A gripper's frame has two parallel beams, and each claw hangs below them from one plate. Datum: the plate's centre; y across the beams, x along them.

- Beams: 30 mm wide T-slot profile on top of the plate, centred at y = ±150, for M6 slot nuts.
- Below hang four upright plates: two bearing blocks at y = ±116 and two brackets at y = ±88. Each has two M6 threads in its top edge, at x = ±22.
- The foot of the other claw's cylinder, 12 mm thick, lies under a beam in the same layer. It butts on the plate's edge at x = 38 and pushes with 1,870 N.
- The claw's shaft pushes a bearing block along x with up to 2.2 kN, 108 mm below the plate.
- The claw is fitted to the plate from below when the plate already hangs on the beams.
- 600 a year.

The bearing block twists the plate between itself and the beam. Taken to the plate's middle, 2.2 kN × 114 mm is 250 N m, and on a section 76 × 12 mm that is about 75 MPa of shear. An 8 mm plate would see about 165, which leaves no margin to the alloy's shear yield of some 160. So it is 12 mm 6061-T6, which also matches the cylinder's foot edge to edge.

It is 76 mm wide, to meet that foot at x = 38, and 330 mm long, flush with the outer faces of the beams.

There are fourteen 6.6 mm holes. Three under each beam, at x = 0 and ±22, take screws from below into the slots. The other eight take screws from above into the hanging plates; their heads lie between the beams, where a key reaches them once the claw is in place.

The outline is laser-cut with 4 mm corners and the holes are drilled in a jig. Its edges are broken by 0.3 mm.

The part in OpenSCAD (millimetres):

```openscad
// Cross plate. The origin is the centre of its underside; z points up, to the beams.

$fn = 96;

eps = 0.01;
both = [1, -1];
edge_break = 0.3;  // brushed by hand onto the cut edges of sheets that are too large for the tumbler
clearance = 6.6;  // M6
plate_t = 12;
slot_cell = 30;  // profile 30, slot 8
beam_y = 150;
beam_out = beam_y + slot_cell / 2;
cross_plate = [76, 2 * beam_out];
cross_screw = 22;
corner_r = 4;
block_y = 116;
hanger_y = 88;

beam_screws = [for (s = [1, 0, -1], t = both) [s * cross_screw, t * beam_y]];
hanging_screws = [for (y = [block_y, hanger_y], s = both, t = both) [s * cross_screw, t * y]];

module oblong(size, r) {
    offset(r = r)
        square([size.x - 2 * r, size.y - 2 * r], center = true);
}

module cross_plate_blank() {
    inset = 2 * edge_break;
    hull() {
        linear_extrude(plate_t)
            oblong([cross_plate.x - inset, cross_plate.y - inset], corner_r - edge_break);
        translate([0, 0, edge_break])
            linear_extrude(plate_t - 2 * edge_break)
                oblong(cross_plate, corner_r);
    }
}

difference() {
    cross_plate_blank();
    for (p = concat(beam_screws, hanging_screws))
        translate([p.x, p.y, -eps])
            cylinder(d = clearance, h = plate_t + 2 * eps);
}
```
